- Joins one crankpin of a water pump to its crosshead; 15,000 a year.
- Datum: crankpin axis. Wrist pin axis parallel, 44 mm away.
- Crankpin: 25.94 mm, 18 mm between webs, R2 fillets at both ends. The crank is one piece, so the big end must open.
- Wrist pin: 12 mm, hardened. It sits in a crosshead pocket 12.8 mm wide and 19 mm high, whose floor is 9 mm beyond the pin's axis.
- A separate cap closes the big end on the crankpin's centre plane. Two M5 x 20 screws, 17.5 mm either side of the axis, pass through 9 mm of cap. The cap's lips are 47.02 mm apart, reach 5 mm past the joint and have R3 inner corners.
- Rod and cap cannot be bored together.
- Load: 6.4 kN push at 1,450 rpm, swinging 9.8 degrees each way. Splash oil only.

The load is a push, so the joint and its screws stay out of the main load path. I forge the rod in CW617N brass and let it run directly on both pins, without shells.

The eye is 12 mm wide: 6.4 kN / (12 x 12) = 44 MPa. The big end is 17.8 mm wide, and 2 mm chamfers in its bore clear the pin's fillets. That leaves 13.8 mm of bearing, or 18 MPa.

Joint face, flanks and half-bore are cut in one set-up. The flanks are 47 mm apart, so the cap's lips centre it with 0.01 mm a side. A 3.2 mm bevel clears the lips' inner corners. The joint is eased at the bore, so no edge wipes the oil off.

The bosses are 12 mm deep, giving the M5 screws 11 mm of thread. The shank is 9 mm thick and narrows toward the eye, where it carries about 65 MPa. A 2.5 mm hole in the eye lets splashed oil reach the wrist pin.

The part in CadQuery (millimetres):

```python
"""Connecting rod."""

import math
import cadquery as cq

SCALE = 1
FORGE_DRAFT = 3

ROD_L = 44
PIN_D = 26
PIN_W = 18
PIN_FILLET = 2
WRIST_D = 12
EYE_D = 16.5
EYE_W = 12
BIG_D, BIG_W, BIG_STOCK, BOLT_AT, BOLT_BOSS = 34, PIN_W - 0.2, 1.5 * SCALE, 17.5, 12  # boss: length on the rod
REGISTER = 23.5
REGISTER_R = 3
JOINT = [(0, PIN_D / 2 + 0.5), (1, PIN_D / 2 - 0.5)]  # eased at the bore, so that no edge wipes the oil off
ROD_JOINT = [(BOLT_BOSS + 1, REGISTER), (REGISTER_R + 0.2, REGISTER), (0, REGISTER - REGISTER_R - 0.2), *JOINT]
ROD_THREAD = (5, 0.8)
EYE_OIL = 2.5


def big_end_forging():
    """The upper half of the rod's big end, with stock on the joint face and flanks; the bore is still solid."""
    r = BIG_D / 2 + 0.4
    side = REGISTER + BIG_STOCK
    corner = 2
    y = math.sqrt(r**2 - BOLT_BOSS**2)
    return (
        cq.Workplane("XY")
        .moveTo(-BIG_STOCK, -side)
        .lineTo(BOLT_BOSS - corner, -side)
        .tangentArcPoint((BOLT_BOSS, -side + corner), relative=False)
        .lineTo(BOLT_BOSS, -y)
        .threePointArc((r, 0), (BOLT_BOSS, y))
        .lineTo(BOLT_BOSS, side - corner)
        .tangentArcPoint((BOLT_BOSS - corner, side), relative=False)
        .lineTo(-BIG_STOCK, side)
        .close()
        .extrude(BIG_W / 2, taper=FORGE_DRAFT)
    )


def rod_forging():
    web = (
        cq.Workplane("XY")
        .polyline([(14, -7), (ROD_L - 4.5, -5.5), (ROD_L - 4.5, 5.5), (14, 7)])
        .close()
        .extrude(4.5, taper=7)
    )
    top = EYE_W / 2 + SCALE
    eye = (
        cq.Workplane("XZ", origin=(ROD_L, 0, 0))
        .polyline([(0, 0), (EYE_D / 2, 0), (EYE_D / 2 - 0.4, top), (0, top)])
        .close()
        .revolve(360, (0, 0), (0, 1))
        .edges(">Z")
        .fillet(3)
    )
    return web.union(eye).union(big_end_forging()).mirror("XY", union=True)


def big_end(forging):
    outline = [(-10, 30), (ROD_JOINT[0][0], 30), *ROD_JOINT]
    parted = (
        cq.Workplane("XY")
        .polyline([(x, -y) for x, y in outline] + outline[::-1])
        .close()
        .extrude(BIG_W, both=True)
    )
    r, z = PIN_D / 2, BIG_W / 2
    bore = (
        cq.Workplane("XZ")
        .polyline([
            (0, -z),
            (r + PIN_FILLET, -z),
            (r, -z + PIN_FILLET),
            (r, z - PIN_FILLET),
            (r + PIN_FILLET, z),
            (0, z),
        ])
        .close()
        .revolve(360, (0, 0), (0, 1))
    )
    return forging.cut(parted).cut(bore)


eye_face = cq.Workplane("XY", origin=(ROD_L, 0, EYE_W / 2)).circle(EYE_D / 2).extrude(3)
wrist_bore = cq.Workplane("XY", origin=(ROD_L, 0, 0)).circle(WRIST_D / 2 + 0.015).extrude(EYE_W, both=True)
bolt_holes = (
    cq.Workplane("YZ")
    .pushPoints([(-BOLT_AT, 0), (BOLT_AT, 0)])
    .circle(ROD_THREAD[0] / 2)
    .extrude(BOLT_BOSS + 2)
)
oil_hole = cq.Workplane("XZ", origin=(ROD_L, 0, 0)).circle(EYE_OIL / 2).extrude(-EYE_D)

result = (
    big_end(rod_forging())
    .cut(eye_face)
    .cut(eye_face.mirror("XY"))
    .cut(wrist_bore)
    .cut(bolt_holes)
    .cut(oil_hole)
)
```
